- Closes the sensor chamber at the rear of a fan-cooled motor to IP54.
- Distances run rearward from the flat iron face that it covers:
  - chamber mouth 100 mm in diameter; four M4 threads on a 115 mm circle
  - a 3 mm sponge gasket on the face, to be squeezed to 2 mm
  - the sensor, 52.4 mm across, reaches 11 mm; a turning screw head at its centre reaches 14.3 mm
  - a plug reaches 1 mm, up to 45 mm from the axis
  - a cable crosses the chamber's edge in a groove, its top 2.6 mm below the face; under the gasket a silicone block seals the groove round it, flush with the face
  - the fan begins at 24 mm
- Cooling air must pass round the outside, so stay within 140 mm diameter.
- Surroundings reach about 105 °C.
- Yearly need: 2,000.

Only the middle of the chamber needs depth, so the cover is a flat flange with a dome. The dome is 60 mm wide inside and 14 mm deep. With the flange 2 mm off the face, it clears the turning screw by 1.7 mm. Outside it ends 18.5 mm from the face, which leaves 5.5 mm to the fan. The flange is 130 mm across and 3 mm thick, low enough for air to turn round it.

Four pads, 2 mm high, stand on the iron and set the gasket's squeeze however hard the screws are driven. A lip reaches 2.5 mm into the chamber, just short of the cable, and guides the cover into place with 0.4 mm of play a side at the mouth. The screws, with 0.25 mm a side in their holes, then centre it.

Dome, lip and pads come together in one A380 die casting, with 3° draft on the walls. Only the four 4.5 mm holes are drilled afterwards.

CAD program (CadQuery, mm):

```python
"""Resolver cover. Z runs rearward from the flange's underside, which lies 2 mm behind the iron face."""

import math
import cadquery as cq

CLEAR = {2.5: 2.9, 3: 3.4, 4: 4.5, 5: 5.5, 6: 6.6, 8: 9}
FOAM_GAP = 2
DIE_FILLET = 0.6
WELL_D = 100
CAP_D, CAP_T, CAP_DOME, CAP_WALL, CAP_LIP, CAP_DRAFT = 130, 3, (60, 14), 2.5, 4.5, 3
CAP_CIRCLE = 115
CAP_PAD_D = 8


def tan(degrees):
    return math.tan(math.radians(degrees))


def polar(r, degrees):
    return r * math.cos(math.radians(degrees)), r * math.sin(math.radians(degrees))


def circle_of(d, count, start=0):
    return [polar(d / 2, start + 360 * k / count) for k in range(count)]


CAP_SCREWS = circle_of(CAP_CIRCLE, 4)


def resolver_cover_casting():
    r, h, lean, lip = CAP_DOME[0] / 2, CAP_DOME[1], tan(CAP_DRAFT), WELL_D / 2 - 0.3
    inside = [(r + h * lean, 0), (r, h)]
    outside = [(r + CAP_WALL - CAP_WALL * lean, h + CAP_WALL), (r + CAP_WALL + (h - CAP_T) * lean, CAP_T)]
    pilot = [(lip, 0), (lip - CAP_LIP * lean, -CAP_LIP), (lip - CAP_WALL + CAP_LIP * lean, -CAP_LIP), (lip - CAP_WALL, 0)]
    points = [(0, h + CAP_WALL), *outside, (CAP_D / 2 - CAP_T * lean, CAP_T), (CAP_D / 2, 0), *pilot, *inside, (0, h)]
    half = (
        cq.Sketch()
        .polygon([*points, points[0]])
        .vertices(cq.selectors.BoxSelector((r - 1, -1, -1), (r + 5, h + 5, 1)))  # the dome's corners
        .fillet(2)
        .reset()
    )
    body = cq.Workplane("XZ").placeSketch(half).revolve(360, (0, 0, 0), (0, 1, 0))

    # pads that limit the gasket's squeeze
    pad = cq.Solid.makeCone(CAP_PAD_D / 2, CAP_PAD_D / 2 - 0.2, FOAM_GAP, dir=cq.Vector(0, 0, -1))
    pads = cq.Workplane("XY").pushPoints(CAP_SCREWS).eachpoint(lambda loc: pad.moved(loc))

    return (
        body.union(pads)
        .edges("%CIRCLE")
        .filter(lambda e: lip - 3 < e.radius() < lip + 1 or math.isclose(2 * e.radius(), CAP_PAD_D))
        .fillet(DIE_FILLET)
    )


casting = resolver_cover_casting()
result = (
    casting.copyWorkplane(cq.Workplane("XY", origin=(0, 0, CAP_T)))
    .pushPoints(CAP_SCREWS)
    .hole(CLEAR[4])
)
```
